Design the pressure cover over a stepping motor that runs in helium. Distances count from the housing face that it bolts to.
- The motor's corners reach 110 mm diameter, and its back is at 147.5 mm. Five wires need at least 7 mm behind it.
- The housing face is 125 mm wide. It has an O-ring groove from 114.6 to 120 mm diameter and eight M6 threads at (±55.5, ±36.5) and (±36.5, ±55.5) mm.
- A receptacle closes the far end on the motor's axis: a 40 mm flange, four M3 on 32 mm, and a 21 × 2 mm O-ring. Its wires are drawn through by hand and must not chafe.
- Helium at 25 bar, proof test at 37.5 bar.
- Indoors, 5 to 40 °C.

I turn the can from solid 6061-T6, so there is no weld to leak. A 112 mm bore clears the motor by 1 mm all round, and 155 mm of depth leaves 7.5 mm for the wires. The 4 mm wall sees only 2.5 × 58 / 4 = 36 MPa.

The 12 mm flange is cut to 124 mm across flats to stay within the housing. Its screws carry 28.3 kN / 8 = 3.5 kN each at 25 bar.

The flat end is 15 mm thick, with a 20 mm wire hole, the O-ring's recess and four M3 threads. The hole's inner edge has a 4 mm radius, over which the wires are drawn. This end is the weak spot: at 10 mm, as a freely supported plate, it would see 146 MPa at proof pressure, and the hole, with 8.5 mm left beside it under the O-ring, could more than double that, past yield. By hand it is 2 × 146 × (10 / 8.5)² = 404 MPa, against a yield of 240 MPa. The wall stiffens the edge and helps, but I can't count on it for the difference.

So I make the end 15 mm thick, with the extra 5 mm on the outside: the depth stays 155 mm and the can is 170 mm long. The hole's edge then sees 2 × 146 × (10 / 13.5)² = 160 MPa at proof pressure, two thirds of yield. The proof test is still to be done.

The part in OpenSCAD (millimetres):

```openscad
// Motor can.

$fn = 180;
eps = 0.01;
ARC_STEPS = 16;

M3 = 3;
M3_PITCH = 0.5;
M3_CORE = 2.5;
M3_TAP_DEPTH = 6;
M6_CLEAR = 6.6;
EDGE = 0.5;
BREAK = 0.3;  // milled edges and open holes that a hand meets are broken by so much
GLAND_FACE = 1.5;
CAN_D = 120;
CAN_L = 170;
CAN_R = 10;
CAN_FLANGE_D = 144;
CAN_FLANGE_T = 12;
CAN_FLATS = 124;
CAN_SCREWS = [for (p = [[55.5, 36.5], [36.5, 55.5]], a = [-1, 1], b = [-1, 1]) [a * p[0], b * p[1]]];
CAN_BORE = 112;
CAN_END = 15;  // at 10 the edge of the wire hole could yield at proof pressure
SOCKET_D = 20;
SOCKET_PCD = 32;
SOCKET_GLAND_D = 25;
BELL_R = 4;  // the leads are drawn over this radius into the can's hole

function polar(r, angle, centre = [0, 0]) = centre + r * [cos(angle), sin(angle)];

function circle_of(count, pcd, start = 0) =
    [for (k = [0 : count - 1]) polar(pcd / 2, start + 360 * k / count)];

function arc(r, from, to, centre) =
    [for (k = [0 : ARC_STEPS]) polar(r, from + (to - from) * k / ARC_STEPS, centre)];

SOCKET_SCREWS = circle_of(4, SOCKET_PCD, 45);

module flange_outline() {
    intersection() {
        circle(d = CAN_FLANGE_D);
        square(CAN_FLATS, center = true);
    }
}

// The flange with its four flats, both rims chamfered.
module flange() {
    hull() {
        translate([0, 0, BREAK])
            linear_extrude(CAN_FLANGE_T - 2 * BREAK)
                flange_outline();
        linear_extrude(CAN_FLANGE_T)
            offset(delta = -BREAK)
                flange_outline();
    }
}

module body() {
    rotate_extrude()
        polygon(concat(
            [[0, CAN_FLANGE_T / 2], [CAN_D / 2, CAN_FLANGE_T / 2]],
            arc(CAN_R, 0, 90, [CAN_D / 2 - CAN_R, CAN_L - CAN_R]),
            [[0, CAN_L]]
        ));
}

// The bore, the belled hole for the leads and the socket's gland face.
module inside() {
    rotate_extrude()
        polygon(concat(
            [
                [0, -eps],
                [CAN_BORE / 2 + EDGE + eps, -eps],
                [CAN_BORE / 2, EDGE],
                [CAN_BORE / 2, CAN_L - CAN_END]
            ],
            arc(BELL_R, 270, 180, [SOCKET_D / 2 + BELL_R, CAN_L - CAN_END + BELL_R]),
            [
                [SOCKET_D / 2, CAN_L - GLAND_FACE - BREAK],
                [SOCKET_D / 2 + BREAK, CAN_L - GLAND_FACE],
                [SOCKET_GLAND_D / 2, CAN_L - GLAND_FACE],
                [SOCKET_GLAND_D / 2, CAN_L + eps],
                [0, CAN_L + eps]
            ]
        ));
}

// A blind thread down from z = 0, drilled two pitches deeper.
module tapped(d, core, pitch, depth) {
    translate([0, 0, -depth])
        cylinder(d = d, h = depth + eps, $fn = 48);
    translate([0, 0, -depth - 2 * pitch])
        cylinder(d = core, h = depth + 2 * pitch + eps, $fn = 48);
}

difference() {
    union() {
        flange();
        body();
    }
    inside();
    for (p = CAN_SCREWS)
        translate([p[0], p[1], -eps])
            cylinder(d = M6_CLEAR, h = CAN_FLANGE_T + 2 * eps, $fn = 96);
    for (p = SOCKET_SCREWS)
        translate([p[0], p[1], CAN_L])
            tapped(M3, M3_CORE, M3_PITCH, M3_TAP_DEPTH);
}
```
